Two parallel shafts, 92 mm apart, each carry a mitre gear in an oil bath at one end and a belt pulley in a dry case at the other, and one removable piece must hold both in a robot's wrist. It drops into a casting with a round-ended seat 98 mm wide, two 84 mm bores at that spacing, which open into the 90 mm wide oil bath 36 mm down, and two M8 threads midway at ±37 mm; the pulleys start 12 mm above the casting's seat, and the gears' apexes lie 122 mm below it, with their hubs ending 64 mm from the apex. Each shaft runs in two 47 × 14 mm ball bearings and a 25 × 40 × 7 mm seal and carries up to 44 N m; the lower bearing is shut in by a cover with two M4 screws on a 72 mm circle, and 20 carriers are needed a year.

Shaft spacing and gear depth both depend on this piece, so all four bearing seats are bored in one block of C45. It is milled, since its outline of two joined circles does not suit a lathe.

It is 70 mm tall: a 12 mm flange that ends where the pulleys begin, and two legs that reach down to the gear hubs. Bearings at the ends of each leg stand 56 mm apart between centres. The lower seat is exactly 14 mm deep and locates the shaft. The upper one has 0.3 mm more, so that its bearing floats. The seal sits just below the upper bearing and keeps oil from the belts. Flange sealant closes the joint with the casting, which oil reaches past the legs.

Two full round legs in two bores would fight over the spacing. One leg is therefore round, and the other is flatted to 57 mm along the line of centres, and sets the angle. The flats leave 5 mm beside the bearing and miss the M4 threads. They free the spacing only a little, though: with 0.05 mm of play in each bore, the wide arcs left on this leg let the spacings differ by 0.06 mm, against 0.05 mm for two round legs. The legs and the casting's bores must therefore each be held to 92 ± 0.02 mm, which adds up to 0.04 mm at worst.

The part in FreeCAD (millimetres):

```python
"""Bevel carrier. The legs' lower ends lie on z = 0, and the origin midway between the shafts; the casting's seat is at z = 58, and the gears' apexes are at z = -64."""

import FreeCAD as App
import Part
from FreeCAD import Vector

SLIP = 0.05  # play of a pilot, off the shaft
H7 = 0.01
END_PLAY = 0.3  # behind the outer ring of a floating bearing
KEEPER_CIRCLE = 72
PITCH = {3: 0.5, 4: 0.7, 5: 0.8, 6: 1, 8: 1.25, 10: 1.5, 12: 1.75, 16: 2, 20: 2.5, 24: 3}
CLEAR = {3: 3.4, 4: 4.5, 5: 5.5, 6: 6.6, 8: 9, 10: 11, 12: 13.5, 16: 17.5, 20: 22, 24: 26}
HEAD = {3: 5.5, 4: 7, 5: 8.5, 6: 10, 8: 13, 10: 16, 12: 18, 16: 24, 20: 30}
BEVEL_BACK = 64
SHAFT_SEALS = {20: (26, 4), 25: (40, 7), 35: (47, 7), 40: (55, 7), 50: (80, 8), 55: (72, 8), 120: (150, 12)}  # shaft: bore, width
A5_LAY_X = -308
A6_LAY_X = -216
BELT_FLOOR = 122
BELT_BASE = 134
BEVEL_BORE = 84
UP, DOWN = Vector(0, 0, 1), Vector(0, 0, -1)


def pear(a, b, d, z):
    """Two circles on the x axis, a before b, and their tangents."""
    r = d / 2
    front = Part.Arc(Vector(b, -r, z), Vector(b + r, 0, z), Vector(b, r, z))
    rear = Part.Arc(Vector(a, r, z), Vector(a - r, 0, z), Vector(a, -r, z))
    edges = [front.toShape(),
             Part.LineSegment(Vector(b, r, z), Vector(a, r, z)).toShape(),
             rear.toShape(),
             Part.LineSegment(Vector(a, -r, z), Vector(b, -r, z)).toShape()]
    return Part.Face(Part.Wire(edges))


def bore(mouth, way, d, depth):
    """A fitting bore with a lead-in, measured down from its mouth."""
    r = d / 2
    floor = mouth - way * depth
    lead = Part.makeCone(r, r + 1.5, 1.5, floor + way * (depth - 1), way)
    return Part.makeCylinder(r, depth - 1, floor, way).fuse(lead)


def counterbored(x, y, top, m, thickness, sink):
    d = HEAD[m] + (2 if m > 6 else 1)
    return [Part.makeCylinder(CLEAR[m] / 2, thickness + 0.5, Vector(x, y, top - thickness)),
            Part.makeCylinder(d / 2, sink + 0.5, Vector(x, y, top - sink))]


def tapped(x, y, m, depth):
    """A blind tap from z = 0 upwards. Threads are drawn at their major diameter."""
    return [Part.makeCylinder(m / 2, depth + 0.5, Vector(x, y, -0.5)),
            Part.makeCylinder((m - PITCH[m]) / 2, depth + 3 * PITCH[m] + 0.5, Vector(x, y, -0.5))]


def seal_seat(mouth, way, shaft, more=0):
    d, width = SHAFT_SEALS[shaft]
    return bore(mouth, way, d, width + more)


LAY_SPAN = A6_LAY_X - A5_LAY_X
CARRIER_SCREWS = [(0, 37), (0, -37)]
KEEPER_SCREWS = [(0, KEEPER_CIRCLE / 2), (0, -KEEPER_CIRCLE / 2)]
CARRIER_H, CARRIER_FLANGE = BELT_BASE - BEVEL_BACK, BELT_BASE - BELT_FLOOR
CARRIER_BORES, CARRIER_LEGS, CARRIER_WIDTH = [(-LAY_SPAN / 2, 0), (LAY_SPAN / 2, 0)], (BEVEL_BORE - SLIP, 57), 96  # legs: diameter of both, which are pilots, and width over the flats of the second, which clocks the carrier; then the flange's width


def carrier_legs():
    round_leg, flat_leg = [Part.makeCylinder(CARRIER_LEGS[0] / 2, CARRIER_H, Vector(x, y, 0)) for x, y in CARRIER_BORES]
    x, y = CARRIER_BORES[1]
    flats = Part.makeBox(CARRIER_LEGS[1], CARRIER_WIDTH, CARRIER_H + 2,
                         Vector(x - CARRIER_LEGS[1] / 2, y - CARRIER_WIDTH / 2, -1))
    return [round_leg, flat_leg.common(flats)]


flange = pear(-LAY_SPAN / 2, LAY_SPAN / 2, CARRIER_WIDTH, CARRIER_H - CARRIER_FLANGE).extrude(Vector(0, 0, CARRIER_FLANGE))
part = flange.multiFuse(carrier_legs()).removeSplitter()

cuts = []
for x, y in CARRIER_SCREWS:
    cuts += counterbored(x, y, CARRIER_H, 8, CARRIER_FLANGE, 7)
for x, y in CARRIER_BORES:
    cuts.append(Part.makeCylinder(36 / 2, CARRIER_H + 2, Vector(x, y, -1)))
    cuts.append(bore(Vector(x, y, 0), DOWN, 47 + H7, 14))
    for dx, dy in KEEPER_SCREWS:
        cuts += tapped(x + dx, y + dy, 4, 13)
    cuts.append(bore(Vector(x, y, CARRIER_H), UP, 47 + H7, 14 + END_PLAY))
    cuts.append(seal_seat(Vector(x, y, CARRIER_H - 14), UP, 25, 1))
for tool in cuts:
    part = part.cut(tool)

result = part.removeSplitter()
Part.show(result)
```
